Design the standing body of a vibratory bowl feeder drive, 600 a year. It must weigh at least 11 kg, since the bowl shakes against it at 100 Hz. Dry workshop.

Datum: centre of the underside, z up. "×4" means repeated every 90°.

- Isolators: M8 × 30 studs from below, ×4 on a 204 mm circle from 227.5°; nuts reached from outside.
- Magnet: foot 76 (x) × 90 × 8 mm, corners R12, underside at z 57; M6 × 20 screws at (±30, ±33). It pulls 950 N.
- Spring packs ×4: 23 mm wide, ends 18 mm long, M8 screw at (−6.8, −77, 84.7) entering 12 to 15 mm. The seat leans 14° from upright, top towards +x, and faces −x.
- Cover: 187.6 mm bore, standing at z 70; M5 screws ×4 from 276°, z 85.
- Cable saddle: M4 at (58, 48.9) and (39, 55.1), z 79.
- Earth tag: M4 at (52, −44), z 72.

The body needs mass and four raised seats in one piece, so I cast it in iron in sand, with at least 1.5° of draft, and 2.5 mm of stock on the rim, the underside and the magnet's pad. It is 227 mm across and 70 mm high at the rim. A hollow below, 144 mm wide and 43 mm high, leaves the iron at the rim, where it resists twisting best, and a 14 mm floor for the magnet's screws.

Four lugs rise to 95 mm. Each carries a spring seat, tapped 18 mm deep, and a cover screw. A shoulder 9.1 mm below the spring screw keeps the pack square while it is tightened.

Open corner recesses leave 11 mm ledges at the isolators, so a spanner reaches the nuts from the side. The magnet's foot drops into a milled pocket with 0.15 mm of play all round, which locates it and stops it turning. The rim and a 187.4 mm spigot are turned together, so the cover sits centred.

The model, in CadQuery:

```python
"""Base."""

from math import cos, radians, sin, tan
import cadquery as cq

QUARTERS = (0, 90, 180, 270)
CLEARANCE = {4: 4.5, 5: 5.5, 6: 6.6, 8: 9}
PITCH = {4: 0.7, 5: 0.8, 6: 1, 8: 1.25, 12: 1.75, 16: 1.5}
TAP_DRILL = {4: 3.3, 5: 4.2, 6: 5, 8: 6.8, 12: 10.2, 16: 14.5}
BASE_D, BASE_H, BASE_EDGE = 227, 70, 1
CAST_STOCK, CAST_DRAFT, CAST_FILLET = 2.5, 1.5, 3
DECK_Z = BASE_H + CAST_STOCK  # the cast top inside the cover
RECESS_X, RECESS_Y, RECESS_R, LEDGE_H = 45.5, 60, 20, 11.5
FOOT_CIRCLE_D, FOOT_ANGLE, FOOT_SPOT_D, FOOT_SPOT_Z = 204, 227.5, 19.05, 11
HOLLOW_D, HOLLOW_H, HOLLOW_FILLET, HOLLOW_DRAFT = 144, 43, 8, 3  # keeps the iron at the rim, where it adds inertia
WELL_D, PAD_Z, PAD_PLAY = 116, 57, 0.15  # the magnet's well, and the milled pocket that locates and clocks its foot
LUG_X, LUG_Y, LUG_TOP, LUG_R = (-30, 30), (-97, -63), 95, 4  # carries a lower spring seat and a cover screw
LUG_SLOPE, LUG_EDGE = 22, 3  # how far its front falls back from foot to top; the cover's lead-in
SPIGOT_D = 187.4  # pilots the cover
SHOULDER_PLAY, SEAT_CUT_W = 0.1, 44  # a shoulder under the pack keeps it square while its screw is tightened
LOWER_THREAD, COVER_THREAD, DECK_THREAD = 18, 9, 9  # tapped depths
DECK_SPOT_D, DECK_SPOT_Z = 15.875, 72  # a bare seat for the earth tag
BOSS_W, BOSS_Z, BOSS_DRAFT, BOSS_FILLET = 13, 79, 5, 2  # carries the cable saddle
TOP_Z = 174
LEAN, SEAT_X = 14, 15.5  # the springs' lean from upright, and the x at which the plane of the seat at -y, carried upward, reaches TOP_Z
SPRING_R = 77
UPPER_DROP = 16
CLAMP_L = 18
LEAF_PITCH = 76  # from screw to screw
MOUNT_L = 90
MOUNT_W = 76
MOUNT_R = 12
MOUNT_SCREW_X = 30
MOUNT_SCREW_Y = 33
COVER_SCREW_ANGLE = 276
COVER_SCREW_H = 15
CLIP_AT = (48.5, 52)
CLIP_HEADING = 72
EARTH_AT = (52, -44)
CLIP_PITCH = 20


def polar(r, angle, z=0):
    return cq.Vector(r * cos(radians(angle)), r * sin(radians(angle)), z)


def seat(top, drop):
    """The plane of the spring seat at -y at its screw: x outward, y up along the leaves, z out of the seat."""
    along = cq.Vector(sin(radians(LEAN)), 0, cos(radians(LEAN)))
    return cq.Plane(cq.Vector(SEAT_X, -SPRING_R, top) - along * drop, xDir=(0, -1, 0), normal=(-along.z, 0, along.x))


def radial(r, angle, z):
    """A plane that faces outward at that radius, with y up."""
    return cq.Plane(polar(r, angle, z), xDir=polar(1, angle + 90), normal=polar(1, angle))


def quartered(tool):
    """Four copies, a quarter turn apart about the base's axis."""
    return [tool.rotate((0, 0, 0), (0, 0, 1), q) for q in QUARTERS]


def rounded(w, h, r):
    return cq.Sketch().rect(w, h).vertices().fillet(r)


FEET = [polar(FOOT_CIRCLE_D / 2, FOOT_ANGLE + q) for q in QUARTERS]
MOUNT_SCREWS = [(x, y) for y in (-MOUNT_SCREW_Y, MOUNT_SCREW_Y) for x in (-MOUNT_SCREW_X, MOUNT_SCREW_X)]
CLIP_SCREWS = [cq.Vector(*CLIP_AT, BOSS_Z) + polar(CLIP_PITCH / 2, CLIP_HEADING + side) for side in (-90, 90)]
LOWER_SEAT = seat(TOP_Z, UPPER_DROP + LEAF_PITCH)


def tapped(d, depth, plane):
    """A blind tapped hole down from the plane: the thread, then the drill's run-out and point."""
    core, end = TAP_DRILL[d] / 2, depth + 1.5 * PITCH[d]
    hole = (
        cq.Workplane("XZ")
        .polyline([(0, 1), (d / 2, 1), (d / 2, -depth), (core, -depth), (core, -end), (0, -end - core * tan(radians(31)))])
        .close()
        .revolve(360, (0, 0, 0), (0, 1, 0))
    )
    return cq.Workplane(obj=hole.val().moved(plane.location))


def base_casting():
    """The base as it leaves the sand, with stock on the rim, the underside, the pad and the seats."""
    slope, outer = tan(radians(CAST_DRAFT)), BASE_D / 2 + CAST_STOCK
    floor = PAD_Z + CAST_STOCK
    recess = (
        cq.Workplane(origin=(-RECESS_X - BASE_D / 4, -RECESS_Y - BASE_D / 4, LEDGE_H))
        .placeSketch(rounded(BASE_D / 2, BASE_D / 2, RECESS_R))
        .extrude(DECK_Z, taper=-CAST_DRAFT)
        .faces("<Z")
        .edges()
        .fillet(CAST_FILLET)
    )

    sections = []
    for z, inset, back in ((DECK_Z, 0, 0), (LUG_TOP, (LUG_TOP - DECK_Z) * slope, LUG_SLOPE)):
        section = rounded(LUG_X[1] - LUG_X[0] - 2 * inset - back, LUG_Y[1] - LUG_Y[0] - 2 * inset, LUG_R - inset)
        sections.append(section.moved(cq.Location(cq.Vector((sum(LUG_X) + back) / 2, sum(LUG_Y) / 2, z))))
    lug = cq.Workplane().placeSketch(*sections).loft(ruled=True)

    hollow_corner = (HOLLOW_D / 2 - HOLLOW_H * tan(radians(HOLLOW_DRAFT)), HOLLOW_H)
    well_corner = (WELL_D / 2 - (DECK_Z - floor) * slope, floor)
    half = (
        cq.Sketch()
        .polygon([(0, HOLLOW_H), hollow_corner, (HOLLOW_D / 2, -CAST_STOCK),
                  (outer + DECK_Z * slope, -CAST_STOCK), (outer, DECK_Z), (WELL_D / 2, DECK_Z),
                  well_corner, (0, floor), (0, HOLLOW_H)])
        .vertices(cq.selectors.NearestToPointSelector((*hollow_corner, 0)))
        .fillet(HOLLOW_FILLET)
        .reset()
        .vertices(cq.selectors.NearestToPointSelector((*well_corner, 0)))
        .fillet(CAST_FILLET)
        .reset()
    )
    casting = cq.Workplane("XZ").placeSketch(half).revolve(360, (0, 0, 0), (0, 1, 0))
    for tool in quartered(lug):
        casting = casting.union(tool)
    # the feet of the lugs, without the deck's own two circles
    casting = (
        casting.edges()
        .filter(lambda e: abs(e.Center().z - DECK_Z) < 0.01 and e.Length() < WELL_D)
        .fillet(CAST_FILLET)
    )
    casting = casting.faces(">Z").edges().fillet(CAST_FILLET / 2)
    for tool in quartered(recess):
        casting = casting.cut(tool)

    # the cable clip's boss
    boss = (
        cq.Workplane(origin=(*CLIP_AT, DECK_Z))
        .slot2D(CLIP_PITCH + BOSS_W, BOSS_W, CLIP_HEADING - 90)
        .extrude(BOSS_Z + CAST_STOCK - DECK_Z, taper=BOSS_DRAFT)
    )
    x, y = CLIP_AT
    boss_foot = cq.selectors.BoxSelector((x - 15, y - 8, DECK_Z - 0.1), (x + 15, y + 8, DECK_Z + 0.1))
    return casting.union(boss).edges(boss_foot).fillet(BOSS_FILLET)


r, spigot, top = BASE_D / 2, SPIGOT_D / 2, LUG_TOP + 1

# turned: underside, outside, rim and the spigot for the cover
turned = (
    cq.Workplane("XZ")
    .polyline([(0, 0), (r - BASE_EDGE, 0), (r, BASE_EDGE), (r, BASE_H - BASE_EDGE), (r - BASE_EDGE, BASE_H), (spigot, BASE_H),
               (spigot, LUG_TOP - LUG_EDGE), (spigot - LUG_EDGE - 1, top), (0, top)])
    .close()
    .revolve(360, (0, 0, 0), (0, 1, 0))
)
base = base_casting().intersect(turned)

# the magnet's pocket
pocket = (
    cq.Workplane(origin=(0, 0, PAD_Z))
    .placeSketch(rounded(MOUNT_W + 2 * PAD_PLAY, MOUNT_L + 2 * PAD_PLAY, MOUNT_R + PAD_PLAY))
    .extrude(2 * CAST_STOCK)
)
mount_holes = cq.Workplane(origin=(0, 0, HOLLOW_H)).pushPoints(MOUNT_SCREWS).circle(3).extrude(PAD_Z - HOLLOW_H)
base = base.cut(pocket).cut(mount_holes)

# isolator studs
foot_spots = cq.Workplane(origin=(0, 0, FOOT_SPOT_Z)).pushPoints(FEET).circle(FOOT_SPOT_D / 2).extrude(CAST_FILLET)
foot_holes = cq.Workplane().pushPoints(FEET).circle(CLEARANCE[8] / 2).extrude(FOOT_SPOT_Z)
base = base.cut(foot_spots).cut(foot_holes)

# lower spring seats
seat_cut = (
    cq.Workplane(LOWER_SEAT)
    .pushPoints([(0, -CLAMP_L / 2 - SHOULDER_PLAY)])
    .box(SEAT_CUT_W, 2 * CLAMP_L, 2 * CLAMP_L, centered=(True, False, False))
)
seat_screw = tapped(8, LOWER_THREAD, LOWER_SEAT)
cover_screw = tapped(5, COVER_THREAD, radial(spigot, COVER_SCREW_ANGLE, BASE_H + COVER_SCREW_H))
for feature in (seat_cut, seat_screw, cover_screw):
    for tool in quartered(feature):
        base = base.cut(tool)

# seats for the cable clip and the earth tag
clip_seat = (
    cq.Workplane(origin=(*CLIP_AT, BOSS_Z))
    .slot2D(CLIP_PITCH + DECK_SPOT_D, DECK_SPOT_D, CLIP_HEADING - 90)
    .extrude(2 * CAST_STOCK)
)
base = base.cut(clip_seat)
for screw in CLIP_SCREWS:
    base = base.cut(tapped(4, DECK_THREAD, cq.Plane(screw)))
earth_seat = cq.Plane((*EARTH_AT, DECK_SPOT_Z))
base = base.cut(cq.Workplane(earth_seat).circle(DECK_SPOT_D / 2).extrude(CAST_FILLET))
base = base.cut(tapped(4, DECK_THREAD, earth_seat))

result = base
```
